Side rollers steady a tile cutter's carriage against its rail. Each needs a mount that sets the roller up to the rail and can be reset when it wears.

- The roller is a sealed ball bearing: bore 9 mm, width 5 mm, inner ring 11.5 mm outside. Its seal is sunk by 0.3 mm out to a radius of 7.4 mm; beyond that the outer ring stands flush and turns.
- An M5 x 16 hexagon bolt passes through the mount and a 1 mm washer into the carriage. At least 7 mm of it must remain in the thread.
- Adjustment: at least 0.3 mm either way, with an ordinary spanner, locked by the bolt.
- The bearing must run free when the bolt is tight.
- Side load: up to 100 N. Site grit and damp.
- 40,000 a year.

Turning an off-centre bush moves the bearing in fine steps without a slide or a second screw. The bore sits 0.4 mm off the seat's centre, so half a turn shifts the roller by 0.8 mm in all.

The seat is 8.99 mm across, a close slip fit in the bearing. At 5.1 mm long it is 0.1 mm longer than the bearing is wide, so the bolt clamps the bush against the washer and leaves the bearing free. The thinnest wall is about 1.6 mm.

A hexagon 12 mm across flats takes a common spanner and keeps the bearing on. Its corners reach a radius of 6.9 mm, over the sunk seal and short of the turning rim. With its 2.5 mm height the bush is 7.6 mm long, and 7.4 mm of bolt stays in the thread.

One step and straight walls suit pressing and sintering in steel, with an off-centre core rod. Only the seat needs grinding. Blackening and oil resist rust.

The model, in OpenSCAD:

```openscad
// Eccentric bush.

$fn = 96;

THROW = 0.4;
BUSH_D = 8.99;  // the seat is ground, a close slip fit in the 689's bore
BUSH_L = 5.1;
BUSH_BORE = 5.05;
BUSH_HEX = [12, 2.5];
seat = BUSH_D;
eps = 0.01;

// Its hexagon turns the side bearing against the rail, and the axle screw locks it
flats = BUSH_HEX[0];
flange = BUSH_HEX[1];

module bush() {
    difference() {
        union() {
            cylinder(d = flats / cos(30), h = flange, $fn = 6);
            cylinder(d = seat, h = flange + BUSH_L);
        }
        translate([-THROW, 0, -eps])
            cylinder(d = BUSH_BORE, h = flange + BUSH_L + 2 * eps);
    }
}

bush();
```
